A lifting suit measures how hard the wearer's thigh pushes or pulls on its cuff. This part carries that force from a floating shoe behind the leg frame to a load cell in front of it.

Datum: the load cell's face.

- The cell is 19 mm across. It sits in a housing on the front of the frame's arch, and the fixings let it stand up to 0.5 mm off the centre of the arch's hole.
- The frame's arch is 4 mm thick and begins at the datum. It has a 12.5 mm hole, which the part must not touch.
- Next comes a strap 2 mm thick with a 12.5 mm eye, captive on the part. It lies on the back of the shoe and needs at least 3 mm of free air to the arch.
- The shoe is 4 mm thick. One M5 × 20 countersunk screw passes through shoe and part into the cell, whose thread is 7 mm deep.
- Force: 500 N either way.
- It sits against sweaty clothing.
- Ten a year.

The force has to reach the cell without leaking into the arch, so this is a stiff spacer that floats in the arch's hole. I turn it from 303 stainless bar, which stands sweat fairly well and cuts cleanly, and face the second end in another chucking so that both ends are square to the cell.

It is 10.5 mm long. Arch, strap and a 0.5 mm gap between cell and arch take 6.5 mm of that, which leaves 4 mm of free air. The same length suits the screw: 20 mm less 4 mm of shoe and 10.5 mm of spacer puts 5.5 mm of thread in a 7 mm hole, so it grips without bottoming.

The gap is there for the cell. With the arch right at the datum, the cell's 19 mm face lies on it round the 12.5 mm hole. A pull presses it there, and part of the force bypasses the cell. This part can't lift the cell off by itself, so I ask the housing's designer to set the cell's seat 0.5 mm deeper, away from the arch. The arch then begins 0.5 mm behind the datum. Until the housing has that seat, a pull still leaks into the arch.

The outside is 10 mm, 1.25 mm clear all round in the arch when it is centred. The bore is 5.5 mm for the M5 screw. That lets the part shift 0.25 mm on the screw, and the cell can stand another 0.5 mm off, so 0.5 mm is left at the worst. A 12 mm outside is only 0.25 mm clear when centred, and can rub on the arch. At 500 N the ring sees about 9 MPa, so the screw's preload is the larger load. Its edges are broken by 0.3 mm to spare the strap.

The model, in FreeCAD:

```python
"""Cuff plunger. Passes through the arch and the strap's eye, from the load cell to the shoe"""

import FreeCAD as App
import Part
from FreeCAD import Vector

CLEAR = {3: 3.4, 4: 4.5, 5: 5.5, 6: 6.6, 8: 9}
BRACE_WALL = 4
THIGH_R = 72
BAR_HALF, THIGH_BEND = 14, 64  # a side bar's half width; the thigh arch's inside radius
THIGH_FRONT = BAR_HALF + THIGH_BEND + BRACE_WALL
CUFF_STEM = 10  # stays clear of the arch's 12.5 hole when screw and cell stand off centre
CELL_GAP = 0.5  # the load cell's face stands so far off the arch
STEM_L = THIGH_FRONT + CELL_GAP - THIGH_R
LEAD = 0.3

stem = Part.makeCylinder(CUFF_STEM / 2, STEM_L)
stem = stem.cut(Part.makeCylinder(CLEAR[5] / 2, STEM_L + 2, Vector(0, 0, -1)))

# the rims of the stem and of its bore, at both ends
rims = [e for e in stem.Edges if isinstance(e.Curve, Part.Circle)]
stem = stem.makeChamfer(LEAD, rims)

result = stem
Part.show(result)
```
